Design the upper shell of a see-through micro servo, 500,000 a year, walls near 1 mm except in short patches. Heights are from the mounting face, x from mid-length. The shell below is 20.0 x 8.75 mm; two 1.7 mm screws 25 mm apart hold the servo. Beside the wheels its deck stands up to 0.35, 1.10 mm in from that outline and 1.15 mm clear of the case screws' axes, and locates the upper shell. On a 0.7 mm pin at x = 1.3, ending at 7.2, turn wheels of 6.9 mm (up to 0.1) and 6.6 mm (1.3 to 3.1) and a 3.1 mm pinion up to 6.0. At x = 5.5 turn a 7.1 mm wheel (0.3 to 1.1) and the output: a 6.4 mm wheel from 3.3 to 6.0, then a 3.95 mm journal to 8.0. Its 30-degree lug, 2.85 mm in radius and toward +x at neutral, reaches 7.0 and must be stopped beyond 45 degrees each way but before 100, at 59 mN m. A 5.5 mm horn hub comes down to 8.2; its arms sweep at 10.5. Two 1.0 mm screws from below end at 3.55, at (8.62, -3.0) and (-8.62, 3.0).

The gears set the inside, so the shell is a 1.05 mm box with a tower over the output and a hump over the pin. It is moulded in clear-grade ABS and parted under the tabs, which are 1.05 mm thick and 31 mm long overall.

Cones cut the walls back 0.15 mm clear of each wheel. Round the last mesh 0.53 mm remains, over only 1.5 mm of height, so the thin patch stays short.

The output runs in a 3.99 mm bore. Under the tower's roof a ledge is left standing, and the lug meets it at 85 degrees each way. The contact is 0.85 x 0.8 mm: 59 / 2.42 / 0.68 = 36 MPa. A well 1.0 mm deep takes the horn's hub.

The screw by the 7.1 mm wheel passes only 0.26 mm from its teeth, so no post fits there. It runs free to 1.45 mm and bites above. The other bites from the seam up. Both pilots are 0.8 mm.

The part in CadQuery (millimetres):

```python
"""Top case, drawn upright. Z is measured from the servo's underside, so the mounting face is at Z = 12."""

import math
import cadquery as cq

LENGTH = 20.0
WIDTH = 8.75
CORNER_R = 1.0
DRAFT = 0.5  # the shell narrows upward from the seam
UPPER_SEAM = 12.0
SHOULDER = 16.7
EDGE_R = 0.3
TOWER_R, TOWER_TOP = 3.9, 21.0
HUMP_R, HUMP_TOP = 2.2, 19.3
PIN_CAP_R, PIN_CAP_TOP = 1.0, 19.9  # boss on the hump for the idler pin's end
TAB_SPAN, TAB_W, TAB_T, TAB_R = 31.0, 8.55, 1.05, 4.0
MOUNT_PITCH, MOUNT_HOLE_D = 25.0, 1.8
WALL = 1.05
TOP_POST_R = 1.1
INSIDE_R = 0.5
DECK_SUNK = 11.15  # the lower shell's deck, where it is sunk under the first wheel
WHEEL_GAP = 0.15  # the walls are hollowed where the wheels pass
TOWER_ROOF, HUMP_BORE_R = 19.2, 1.65
WELL_R, WELL_FLOOR = 2.9, 20.0  # takes the horn's hub
LEAD_IN = 0.2
END_PLAY = 0.2  # of each stack of two gears; 0.1 to 0.3 at the limits
RUN_PLAY, JOURNAL_PLAY, SEAT_PLAY = 0.02, 0.04, 0.1
CASE_SCREW = (1.0, 15.0, 1.8, 0.55)  # thread, length under the head, head diameter, head height
SCREW_SEAT = CASE_SCREW[3]
SCREW_CLEAR_D, SCREW_PILOT_D, SCREW_PILOT_END = 1.1, 0.8, SCREW_SEAT + CASE_SCREW[1] + 0.5
SCREW_INSET = 1.38
CORNER_X, CORNER_Y = LENGTH / 2 - SCREW_INSET, WIDTH / 2 - SCREW_INSET
SCREW_SPOTS = [(CORNER_X, -CORNER_Y), (-CORNER_X, CORNER_Y)]
STAGE_1 = (0.15, 8, 45, 20, 0.5)
STAGE_2 = (0.15, 10, 46, 25, 0.25)
STAGE_3 = (0.2, 10, 32, 25, 0.45)
STAGE_4 = (0.3, 8, 20, 29, 0.3)
OUTPUT_X = 5.5
PIN_X = OUTPUT_X - STAGE_4[0] * (STAGE_4[1] + STAGE_4[2]) / 2
GEAR_1_FACE, GEAR_2_FACE, GEAR_3_FACE, OUTPUT_FACE = 0.8, 0.8, 1.8, 2.7
GEAR_1_Z = DECK_SUNK + WHEEL_GAP
GEAR_2_Z = GEAR_1_Z + GEAR_1_FACE + END_PLAY
GEAR_3_Z = GEAR_2_Z + GEAR_2_FACE + END_PLAY
OUTPUT_Z = GEAR_3_Z + GEAR_3_FACE + END_PLAY
TRAIN_TOP = OUTPUT_Z + OUTPUT_FACE
HUMP_ROOF = TRAIN_TOP + END_PLAY
PIN_D, PIN_L, PIN_Z = 0.7, 9.5, 9.7
STOP_TRAVEL = 170
SPLINE_ROOT_D = 3.55
JOURNAL_D = 3.95
LUG_R, LUG_ANGLE, LUG_GAP = 2.85, 30, 0.1  # it meets the ledge on 0.85 x 0.8: 36 MPa at stall
SLOPE = math.tan(math.radians(DRAFT))


def level(z, x=0, y=0):
    return cq.Workplane("XY", origin=(x, y, z))


def facing_down(x, y, z):
    return cq.Workplane(cq.Plane(origin=(x, y, z), xDir=(1, 0, 0), normal=(0, 0, -1)))


def cone(x, z, r_low, r_high, height):
    return cq.Solid.makeCone(r_low, r_high, height, cq.Vector(x, 0, z), cq.Vector(0, 0, 1))


def narrowing(z):
    """How far the outside stands in from the case's largest section, at height z."""
    return abs(z - UPPER_SEAM) * SLOPE


def room_outline(plane, inset, post_r):
    """The inside of a shell, with a post round each screw."""
    a, b = LENGTH / 2 - inset, WIDTH / 2 - inset
    px, py = SCREW_SPOTS[0]
    # centres of the roundings where the post meets the end wall and the side wall
    reach = post_r + INSIDE_R
    end_x, side_y = a - INSIDE_R, -b + INSIDE_R
    end_y = py + math.sqrt(reach**2 - (end_x - px) ** 2)
    side_x = px - math.sqrt(reach**2 - (side_y - py) ** 2)
    k = post_r / reach
    outline = plane.moveTo(a, b - INSIDE_R)
    for s in (1, -1):  # the second half is the first, turned half round
        outline = (
            outline.lineTo(s * a, s * end_y)
            .tangentArcPoint((s * (px + k * (end_x - px)), s * (py + k * (end_y - py))), relative=False)
            .tangentArcPoint((s * (px + k * (side_x - px)), s * (py + k * (side_y - py))), relative=False)
            .tangentArcPoint((s * side_x, -s * b), relative=False)
            .lineTo(-s * (a - INSIDE_R), -s * b)
            .tangentArcPoint((-s * a, -s * (b - INSIDE_R)), relative=False)
        )
    return outline.close()


def sector(plane, r0, r1, angle):
    """Part of a ring, centred on +X."""
    c, s = math.cos(math.radians(angle / 2)), math.sin(math.radians(angle / 2))
    return (
        plane.moveTo(r0 * c, -r0 * s)
        .lineTo(r1 * c, -r1 * s)
        .threePointArc((r1, 0), (r1 * c, r1 * s))
        .lineTo(r0 * c, r0 * s)
        .threePointArc((r0, 0), (r0 * c, -r0 * s))
        .close()
    )


def wheel_tip(stage):
    module, _, teeth, _, shift = stage
    return module * (teeth / 2 + 1 - shift)


ceiling, post_foot, bearing_r = SHOULDER - WALL, GEAR_3_Z + WHEEL_GAP, (JOURNAL_D + JOURNAL_PLAY) / 2

case = (
    level(UPPER_SEAM)
    .placeSketch(cq.Sketch().rect(LENGTH, WIDTH).vertices().fillet(CORNER_R))
    .extrude(SHOULDER - UPPER_SEAM, taper=DRAFT)
    .faces(">Z")
    .edges()
    .fillet(EDGE_R / 2)
)

# mounting tabs
tabs = (
    cq.Sketch()
    .rect(TAB_SPAN, TAB_W)
    .vertices()
    .fillet(TAB_R)
    .reset()
    .push([(-MOUNT_PITCH / 2, 0), (MOUNT_PITCH / 2, 0)])
    .circle(MOUNT_HOLE_D / 2, mode="s")
    .reset()
)
case = case.union(level(UPPER_SEAM).placeSketch(tabs).extrude(TAB_T))

# idler hump with its cap, and output tower with its well
for x, r, top in (PIN_X, HUMP_R, HUMP_TOP), (PIN_X, PIN_CAP_R, PIN_CAP_TOP), (OUTPUT_X, TOWER_R, TOWER_TOP):
    case = case.union(level(SHOULDER, x).circle(r).extrude(top - SHOULDER, taper=DRAFT))
    case = case.faces(">Z").edges().fillet(EDGE_R)
case = (
    case.edges("%CIRCLE")
    .filter(lambda e: abs(e.Center().z - SHOULDER) < 0.001 and e.radius() > CORNER_R)
    .fillet(EDGE_R)
)
well_depth = TOWER_TOP - WELL_FLOOR
case = case.cut(cone(OUTPUT_X, WELL_FLOOR, WELL_R - well_depth * math.tan(math.radians(3)), WELL_R, well_depth))

# gear room; the ledge left under the tower's roof stops the output's lug
room = (
    room_outline(level(UPPER_SEAM), WALL, TOP_POST_R)
    .extrude(ceiling - UPPER_SEAM, taper=DRAFT)
    .faces(">Z")
    .edges()
    .fillet(EDGE_R)
)
case = case.cut(room)
for x, stage, top in (
    (PIN_X, STAGE_1, GEAR_2_Z + WHEEL_GAP),
    (OUTPUT_X, STAGE_2, post_foot),
    (PIN_X, STAGE_3, ceiling),
    (OUTPUT_X, STAGE_4, HUMP_ROOF),
):
    r = wheel_tip(stage) + WHEEL_GAP
    case = case.cut(cone(x, UPPER_SEAM, r + narrowing(top), r, top - UPPER_SEAM))

# the screw beside the second wheel passes it free, and bites above it
case = case.cut(
    level(UPPER_SEAM, (OUTPUT_X + CORNER_X) / 2, -CORNER_Y / 2)
    .slot2D(
        math.hypot(CORNER_X - OUTPUT_X, CORNER_Y) + SCREW_CLEAR_D,
        SCREW_CLEAR_D,
        math.degrees(math.atan2(-CORNER_Y, CORNER_X - OUTPUT_X)),
    )
    .extrude(post_foot - UPPER_SEAM)
)
bore_depth = HUMP_ROOF - GEAR_3_Z
case = case.cut(cone(PIN_X, GEAR_3_Z, HUMP_BORE_R + bore_depth * SLOPE, HUMP_BORE_R, bore_depth))
case = case.cut(
    sector(level(HUMP_ROOF, OUTPUT_X), SPLINE_ROOT_D / 2, LUG_R + LUG_GAP, STOP_TRAVEL + LUG_ANGLE)
    .extrude(TOWER_ROOF - HUMP_ROOF)
)

# output bearing, which runs on down the ledge; pin socket and screw pilots
case = case.cut(level(HUMP_ROOF, OUTPUT_X).circle(bearing_r).extrude(WELL_FLOOR - HUMP_ROOF))
case = case.cut(cone(OUTPUT_X, HUMP_ROOF, bearing_r + LEAD_IN / 2, bearing_r - LEAD_IN / 2, 2 * LEAD_IN))
case = case.copyWorkplane(facing_down(PIN_X, 0, HUMP_ROOF)).cskHole(
    PIN_D + RUN_PLAY, PIN_D + LEAD_IN, 60, PIN_Z + PIN_L + SEAT_PLAY - HUMP_ROOF
)
for (x, y), z in zip(SCREW_SPOTS, (post_foot, UPPER_SEAM)):
    case = case.copyWorkplane(facing_down(x, y, z)).cskHole(
        SCREW_PILOT_D, SCREW_PILOT_D + LEAD_IN, 60, SCREW_PILOT_END - z
    )

result = case
```
